- Feeds nitrogen, up to 7.5 slm, from a hose at the cool top of a furnace head down into one end of a flat, hot gas box.
- Datum: z = 0 at the underside of the shield that holds the box; the tube stands upright.
- Box: inner floor at z = 2, roof from z = 8.2 to 9 with a 4.8 mm hole. Inside, the side walls are 8.2 mm to one side of the hole's centre and 2.7 mm to the other.
- A loose porous strip, 0.6 mm thick, lies on the floor and must not lift. The gas should spread across the box and not blow straight down on the strip.
- A soft bushing with 4.6 mm lips grips the tube at z = 217 to 219.
- The hose has a 4 mm bore, its lower end is at z = 242, and it must grip at least 10 mm of tube.
- Tube and box are joined gas-tight. 480 a year.

Roof hole, bushing and hose lie on one upright line, so a straight length of stock tube does it: 316L, 4.76 x 0.7 mm, sawn to 251 mm and drilled once. The size slips into the 4.8 mm roof hole for welding and stretches both the lips and the hose.

The foot stops at z = 3, only 0.4 mm above the porous strip, which can lift no further than that. That narrow gap also throttles the open end. Most of the gas leaves by a 3.3 mm cross hole at z = 5.5, drilled through both walls so that it blows across the box, below the roof.

At 7.5 slm the gas moves at about 14 m/s in the 3.36 mm bore. One opening of the cross hole has a side wall only 0.3 mm in front of it, but the other alone has nearly the bore's area, so the hole does not choke the flow.

The top ends at z = 254, which puts 12 mm of tube in the hose.

The part in CadQuery (millimetres):

```python
"""Outer tube."""

import cadquery as cq

PURGE_D = 4.76
PURGE_WALL = 0.7
TEE_HOLE = 3.3
OUTER_JOINT = 267
JOINT_GAP = 26
TUBE_FOOT = 3
BLEED_Z = 5.5


def straight_tube(d, bore, start, end):
    return (
        cq.Workplane("XY", origin=(0, 0, start))
        .circle(d / 2)
        .circle(bore / 2)
        .extrude(end - start)
    )


tube = straight_tube(PURGE_D, PURGE_D - 2 * PURGE_WALL, TUBE_FOOT, OUTER_JOINT - JOINT_GAP / 2)

bleed = (
    cq.Workplane("XZ", origin=(0, 0, BLEED_Z))
    .circle(TEE_HOLE / 2)
    .extrude(PURGE_D, both=True)
)

result = tube.cut(bleed)
```
